Outside the hull of a pool robot, this gear passes the drive from a half shaft to a wheel whose gear has 41 teeth of module 3, is 8 mm wide, made of glass-filled PBT and set 87 mm away. Measured inboard from the gears' inner face, a fixed bush of 16.12 mm bore in the hull wall lies from 6.8 to 12.8 mm, and the 8 mm shaft ends at 17 mm with an M4 thread; it has two flats, 2.8 mm from its axis at the end and 3.1 mm at 46 mm, where they stop. The drive slips at 2 N m and 71 rpm is normal, all in pool water with some sand and no grease; 20,000 are needed a year.

The centre distance fixes the tooth count: 2 × 87 / 3 − 41 = 17, which is also about the fewest that avoid undercut at 20°. At the slip torque a tooth takes 2 / 0.0255 = 78 N, or roughly 78 / (8 × 3 × 0.3) = 11 MPa at its root, which is low for acetal. The material also runs in water without grease, and moulding makes teeth, journal and bore together.

The shaft ends short of the bush, so the pinion carries its own 16 mm journal through the wall. A 19 mm collar keeps the bush in place. The bore takes the shaft's flats over 28 mm, with the same 0.6° taper, so they bear along their whole length and the core still releases.

An M4 screw clamps through a 3 mm wall at the bottom of a counterbore that narrows from 10.2 mm at the web to 9.6 mm. The gear's face is recessed 5 mm to a 3 mm web, which avoids a thick section. Teeth are thinned by 0.25 mm for sand and swelling.

CAD program (FreeCAD, mm):

```python
"""Pinion. Its z runs outboard along the shaft from the robot's middle; the gears' inner face lies at z = 167."""

import math
import FreeCAD as App
import Part
from FreeCAD import Vector

SLEEVE_X = 159.2
SLEEVE_FLANGE = (24, 1)
GEAR_M = 3
PINION_TEETH = 17
GEAR_X = 167
GEAR_W = 8
GEAR_RIM = 7
SHAFT_D = 8
SHAFT_X = 150
JOURNAL_D = 16
SHAFT_FLAT, FLAT_L, FLAT_TAPER = 3.1, 29, 0.6  # the shaft's two flats taper as the pinion's bore does, and so bear all along


def tan(angle):
    return math.tan(math.radians(angle))


def polar(r, angle):
    return r * math.cos(math.radians(angle)), r * math.sin(math.radians(angle))


def rod(d, z0, z1, draft=0):
    """A boss or a pin, d across at z0, that narrows toward z1."""
    base, axis, h = Vector(0, 0, z0), Vector(0, 0, z1 - z0), abs(z1 - z0)
    if draft:
        return Part.makeCone(d / 2, d / 2 - h * tan(draft), h, base, axis)
    return Part.makeCylinder(d / 2, h, base, axis)


def path(*points):
    """A closed outline of lines; a pair of points in a list is an arc through the first to the second."""
    edges, here = [], Vector(*points[0], 0)
    for p in (*points[1:], points[0]):
        if isinstance(p, list):
            middle, end = Vector(*p[0], 0), Vector(*p[1], 0)
            edges.append(Part.Arc(here, middle, end).toShape())
        else:
            end = Vector(*p, 0)
            edges.append(Part.LineSegment(here, end).toShape())
        here = end
    return Part.Wire(edges)


def taper(low, z0, high, z1):
    """The solid between two like outlines at two heights; straight edges give flat faces."""
    low, high = low.translated(Vector(0, 0, z0)), high.translated(Vector(0, 0, z1))
    faces = [Part.Face(low), Part.Face(high)]
    for a, b in zip(low.Edges, high.Edges):
        if isinstance(a.Curve, (Part.Line, Part.LineSegment)):
            (a0, a1), (b0, b1) = [[v.Point for v in e.Vertexes] for e in (a, b)]
            faces.append(Part.Face(Part.makePolygon([a0, a1, b1, b0, a0])))
        else:
            faces += Part.makeLoft([Part.Wire([a]), Part.Wire([b])], False, True).Faces
    shell = Part.makeCompound(faces)
    shell.sewShape()
    return Part.makeSolid(shell)


def two_flats(d, flat):
    """A round outline with a flat on its +x and its -x side."""
    h = math.sqrt(d * d / 4 - flat * flat)
    return path((flat, h), [(0, d / 2), (-flat, h)], (-flat, -h), [(0, -d / 2), (flat, -h)])


def teeth(module, count, backlash):
    """Involute teeth of 20 degrees, one of them on +x."""
    pitch = module * count / 2
    base, root, tip = pitch * math.cos(math.radians(20)), pitch - 1.25 * module, pitch + module
    roll = lambda r: math.degrees(math.sqrt(max(r * r / base ** 2 - 1, 0)) - math.acos(min(base / r, 1)))
    half = lambda r: math.degrees((math.pi * module / 2 - backlash) / (2 * pitch)) + roll(pitch) - roll(max(r, base))
    foot, points = base if base > root + 0.1 else root, []
    for k in range(count):
        at = lambda r, side: polar(r, 360 * k / count + side * half(r))
        points += [at(root, -1), at(foot, -1), [at(pitch, -1), at(tip, -1)], at(tip, 1), [at(pitch, 1), at(foot, 1)], at(root, 1)]
    return path(*points)


def flat_at(x):
    """How far a shaft's flats lie from its axis."""
    return SHAFT_FLAT - (x - SHAFT_X + FLAT_L) * tan(FLAT_TAPER)


start, rim, face = SHAFT_X - FLAT_L + 1, GEAR_M * PINION_TEETH / 2 - GEAR_RIM, GEAR_X + GEAR_W
collar = SLEEVE_X + SLEEVE_FLANGE[1] + 0.6

pinion = Part.Face(teeth(GEAR_M, PINION_TEETH, 0.25)).extrude(Vector(0, 0, GEAR_W))
pinion.translate(Vector(0, 0, GEAR_X))
pinion = pinion.cut(rod(2 * rim, face + 1, GEAR_X + 3, draft=2))
pinion = pinion.fuse([
    rod(JOURNAL_D + 3, GEAR_X, collar, draft=0.6),  # the collar keeps the bush in the wall
    rod(JOURNAL_D, collar, start, draft=0.6),
]).removeSplitter()
bore = taper(two_flats(SHAFT_D + 0.6, flat_at(start - 0.1) + 0.05), start - 0.1,
             two_flats(SHAFT_D + 0.05, flat_at(SHAFT_X) + 0.05), SHAFT_X)
for tool in (bore, rod(4.4, SHAFT_X - 1, SHAFT_X + 4), rod(10.4, face, SHAFT_X + 3, draft=1)):
    pinion = pinion.cut(tool)

result = pinion.removeSplitter()
Part.show(result)
```
